A flexible conduit with cables and an air hose arches over a robot's elbow. Each of its ends is held on top of an arm tube by the piece wanted here, which also closes the opening in the arm.

All centred on one axis:
- Arm: opening Ø72, with four M5 threads on a 76 mm square. The flat top is at least 126 mm wide.
- Conduit fitting: M50 × 1.5 thread, 13 mm long, under a Ø78.5 foot.
- Lock nut: 60 mm across flats, 7 mm high, screwed on from below before the piece is mounted.
- Load: the conduit and its lines, about 2 kg, swinging with the elbow.
- Indoors, dusty. The surface is touched and seen.
- 120 a year.

The thread's 13 mm must pass the plate and fill the 7 mm nut, so the plate may be 6 mm thick at most. I take 5 mm, which leaves 1 mm of thread showing.

The nut measures 69 mm over its corners and drops into the 72 mm opening, so the plate lies flat on the arm. The fitting passes through a 50.5 mm hole.

The outline is a 95 mm square with 5 mm corners. It covers the opening and keeps 9.5 mm from each screw's centre to the edge. The four 5.5 mm holes lie on the given 76 mm square, well outside the fitting's foot.

With only 2 kg to hold, aluminium 5052 is strong enough. It is laser-cut and anodised, so it needs no paint that the fitting's foot would scrape off.

The model, in build123d:

```python
"""Large conduit plate."""

from build123d import *

CLEAR = {3: 3.2, 4: 4.5, 5: 5.5, 6: 6.6, 8: 9, 10: 11, 12: 13.5, 16: 17.5, 20: 22}
CONDUIT_PLATE_W = 95
CONDUIT_PLATE_T = 5
CONDUIT_PLATE_SCREWS = 76
LARGE_CONDUIT = (54.5, 50, 42)


def grid(dx, dy, nx=2, ny=2, at=(0, 0)):
    return [(at[0] + dx * (i - (nx - 1) / 2), at[1] + dy * (j - (ny - 1) / 2)) for i in range(nx) for j in range(ny)]


def pierce(d, points=((0, 0),)):
    with Locations(*points):
        Circle(d / 2, mode=Mode.SUBTRACT)


conduit = LARGE_CONDUIT

with BuildPart() as plate:
    with BuildSketch():
        RectangleRounded(CONDUIT_PLATE_W, CONDUIT_PLATE_W, 5)
        pierce(conduit[1] + 0.5)
        pierce(CLEAR[5], grid(CONDUIT_PLATE_SCREWS, CONDUIT_PLATE_SCREWS))
    extrude(amount=CONDUIT_PLATE_T)

result = plate.part
```
